- Middle gear of a two-stage reduction, 5 to 1 then 4 to 1, in a toy vehicle's drive; 200,000 a year.
- Turns freely on a fixed 3 mm steel pin, the datum axis. Steel shims leave 13.0 mm between them; measure y from the inner one.
- Motor pinion: 10 teeth, module 0.5, profile shift +0.35, 15 mm away; its teeth span y 6.3 to 13.8.
- Output gear: 52 teeth, module 0.7, profile shift -0.3, 22.75 mm away; its teeth span y 0.8 to 6.8.
- All gears 20° involute, 0.12 mm backlash per mesh.
- Torque: 0.055 N m running, 0.235 stalled; 3,000 rpm, both ways.
- Greased once, in a closed housing.

Running on a bare steel pin with one greasing calls for acetal, which slides well and holds its size in damp. Moulding both rings of teeth in one piece also keeps them in line with no joint between them.

The ratios and mates give 50 teeth at module 0.5 and 13 at module 0.7. Thirteen teeth would be undercut, so they get a shift of +0.3. The 50 take -0.35 to keep the 15 mm centres.

Stalled, the small ring carries 0.235 / 0.00455 = 52 N. Over 6 mm of contact, with a form factor near 0.3, that is 41 MPa at the root, against about 65 for acetal.

The large ring is 5 mm wide but hollowed to a 2 mm web, so it cools evenly and stays round. The gate sits on that web, where its stub can't touch a shim. Overall length is 12.6 mm, leaving 0.4 mm of end play.

CAD program (CadQuery, mm):

```python
"""Double gear. z runs the same way as the brief's y, but starts at the small ring's end, which floats 0 to 0.4 from the inner shim."""

import math
import cadquery as cq


def tan(angle):
    return math.tan(math.radians(angle))


def polar(start, length, angle):
    return start[0] + length * math.cos(math.radians(angle)), start[1] + length * math.sin(math.radians(angle))


WALL = 2
DRAFT = 1
FAST_MODULE = 0.5
WHEEL_TEETH = 50
FAST_SHIFT = 0.35
SLOW_MODULE = 0.7
LAY_TEETH = 13
SLOW_SHIFT = 0.3
PRESSURE_ANGLE, BACKLASH = 20, 0.06  # backlash on each gear
GEAR_LEAD_IN = 0.3
LAY_W = 7.6
WHEEL_W = 5
DOUBLE_BORE = 3.2
DOUBLE_HUB_D = 7
WHEEL_RIM_D = 19.6


def spur(module, teeth, shift, z):
    """An involute gear's outline at the height z, with a tooth on +x."""
    pitch_r = module * teeth / 2
    base_r, tip_r, root_r = pitch_r * math.cos(math.radians(PRESSURE_ANGLE)), pitch_r + module * (1 + shift), pitch_r - module * (1.25 - shift)
    thickness = module * (math.pi / 2 + 2 * shift * tan(PRESSURE_ANGLE)) - BACKLASH

    def involute(r):
        roll = math.acos(min(base_r / r, 1))
        return math.tan(roll) - roll

    def flank(r, side, turn):
        return polar((0, 0), r, turn + side * math.degrees(thickness / (2 * pitch_r) + involute(pitch_r) - involute(r)))

    radii = [base_r + (tip_r - base_r) * (k / 4) ** 1.5 for k in range(5)]
    pitch = 360 / teeth
    outline = cq.Workplane("XY", origin=(0, 0, z)).moveTo(*flank(root_r, -1, 0))
    for tooth in range(teeth):
        turn = tooth * pitch
        outline = (
            outline.lineTo(*flank(base_r, -1, turn))
            .spline([flank(r, -1, turn) for r in radii[1:]], includeCurrent=True)
            .threePointArc(polar((0, 0), tip_r, turn), flank(tip_r, 1, turn))
            .spline([flank(r, 1, turn) for r in radii[-2::-1]], includeCurrent=True)
            .lineTo(*flank(root_r, 1, turn))
            .threePointArc(polar((0, 0), root_r, turn + pitch / 2), flank(root_r, -1, turn + pitch))
        )
    return outline.close()


def make_double_gear():
    top = LAY_W + WHEEL_W
    floor = LAY_W + WALL
    draft = (top - floor) * tan(DRAFT)

    # the drafted recess between the wheel's hub and its rim
    recess = (
        cq.Workplane("XZ")
        .polyline([
            (DOUBLE_HUB_D / 2, floor),
            (WHEEL_RIM_D / 2 - draft, floor),
            (WHEEL_RIM_D / 2, top),
            (DOUBLE_HUB_D / 2 - draft, top),
        ])
        .close()
        .revolve(360, (0, 0), (0, 1))
    )
    return (
        spur(SLOW_MODULE, LAY_TEETH, SLOW_SHIFT, 0).extrude(LAY_W)
        .union(spur(FAST_MODULE, WHEEL_TEETH, -FAST_SHIFT, LAY_W).extrude(WHEEL_W))
        .cut(recess)
        .faces("<Z").workplane().hole(DOUBLE_BORE)
        .faces("<Z").edges(cq.selectors.RadiusNthSelector(0)).chamfer(GEAR_LEAD_IN)
    )


result = make_double_gear()
```
